- Frame round the front of a camera head, which should look like one dark face with the glass inside it. It joins the metal shell to the lens surround and carries a thin coloured trim ring.
- Datum: the shell's front face. Outline 28 × 25.2 mm, corners R6.5, sides bulging at R48. All insets are from this outline.
- Shell: open inside an inset of 1.15 mm, with a bulkhead 2.0 mm behind the datum.
- Trim ring: inset 1.35 mm, 0.65 mm wide, 0.5 mm thick; its front lies 2.0 mm ahead of the datum, flush with this part.
- Lens surround, inserted from the front: inset 2.3 mm at the datum, widening to 1.69 mm at 0.9 mm ahead, then nearly straight. Its rear face stands on the bulkhead.
- A hand may push on the face with 50 N.
- Seen from close by; 200,000 a year.

To match the glass, it is moulded in black PC in a polished cavity, and needs no paint. The mould parts at the rear edge, where the bezel meets the shell, and the gate sits on the hidden end of the spigot.

That spigot is 1.4 mm long, 0.05 mm clear of the shell's opening, and stops 0.6 mm short of the bulkhead. The bezel therefore seats on the shell's front face. There 50 N spreads over about 100 mm², or 0.5 MPa.

The flank runs almost straight for 0.8 mm, then leans in by 0.75 mm to the front, which leaves a black rim 0.55 mm wide outside the trim ring. The ring lies in a recess 0.5 mm deep, on a shelf about 0.2 mm wide. Behind it the opening tapers to within 0.05 mm of the surround at the datum, which centres the surround to within that gap. The taper doesn't carry the surround, which stands on the shell's bulkhead.

The model, in FreeCAD:

```python
"""Bezel. z runs forward along the lens; the datum, the shell's front face, lies at z = 12."""

import math
import FreeCAD as App
import Part
from FreeCAD import Vector


class Cushion:
    """A rounded square whose sides bulge."""
    def __init__(self, width, height, corner_r, side_r):
        self.width = width
        self.height = height
        self.corner_r = corner_r
        self.side_r = side_r


LEAD_IN = 0.3
HEAD = Cushion(28.0, 25.2, 6.5, 48)
HEAD_L = 28
BEZEL_L, BEZEL_BAND, BEZEL_IN = 2.0, 0.8, 0.75
RED_INSET, RED_W, RED_T = 1.35, 0.65, 0.5
HEAD_WALL = 1.15
SPIGOT_L = 1.4
BULKHEAD_Z = (8.4, 10.0)
FRONT_Z = HEAD_L / 2
SHELL_FRONT_Z = FRONT_Z - BEZEL_L
RED_Z = FRONT_Z - RED_T
LEDGE_INSET, LEDGE_Z = RED_INSET + RED_W / 2, RED_Z - 0.6
SPIGOT_INSET = HEAD_WALL + 0.05


def cushion_points(shape, inset=0):
    """The first quadrant: middle of the side, start, middle and end of the corner, middle of the top."""
    side = Vector(shape.width / 2 - shape.side_r, 0, 0)
    top = Vector(0, shape.height / 2 - shape.side_r, 0)
    across = top - side
    rise = math.sqrt((shape.side_r - shape.corner_r) ** 2 - across.Length ** 2 / 4)
    centre = (side + top) * 0.5 + Vector(-across.y, across.x, 0).normalize() * rise
    first, last = (centre - side).normalize(), (centre - top).normalize()
    corner = [centre + way.normalize() * (shape.corner_r - inset) for way in (first, first + last, last)]
    return [(shape.width / 2 - inset, 0), *[(p.x, p.y) for p in corner], (0, shape.height / 2 - inset)]


def eight_arcs(quadrant, z):
    side, start, middle, end, top = quadrant
    half = [((start[0], -start[1]), side, start), (start, middle, end), (end, top, (-end[0], end[1])), [(-x, y) for x, y in (end, middle, start)]]
    return Part.Wire([Part.Arc(*[Vector(s * x, s * y, z) for x, y in arc]).toShape() for s in (1, -1) for arc in half])


def cushion(shape, inset=0, z=0):
    return eight_arcs(cushion_points(shape, inset), z)


def loft(sections):
    return Part.makeLoft(sections, True, True)


bezel = loft([cushion(HEAD, 0, SHELL_FRONT_Z), cushion(HEAD, 0.02, SHELL_FRONT_Z + BEZEL_BAND), cushion(HEAD, BEZEL_IN - 0.2, FRONT_Z - 0.15), cushion(HEAD, BEZEL_IN, FRONT_Z)])
end_z = SHELL_FRONT_Z - SPIGOT_L
spigot = loft([cushion(HEAD, SPIGOT_INSET + LEAD_IN, end_z), cushion(HEAD, SPIGOT_INSET, end_z + LEAD_IN), cushion(HEAD, SPIGOT_INSET, SHELL_FRONT_Z)])
bezel = bezel.fuse(spigot).removeSplitter()
bezel = bezel.cut(Part.Face(cushion(HEAD, RED_INSET - 0.05, RED_Z)).extrude(Vector(0, 0, 1)))
opening = [(LEDGE_INSET - 0.16, RED_Z), (LEDGE_INSET - 0.15, LEDGE_Z), (SPIGOT_INSET + 1.05, SHELL_FRONT_Z), (SPIGOT_INSET + 1.1, BULKHEAD_Z[1])]
bezel = bezel.cut(loft([cushion(HEAD, inset, z) for inset, z in opening]))

result = bezel.removeSplitter()
Part.show(result)
```
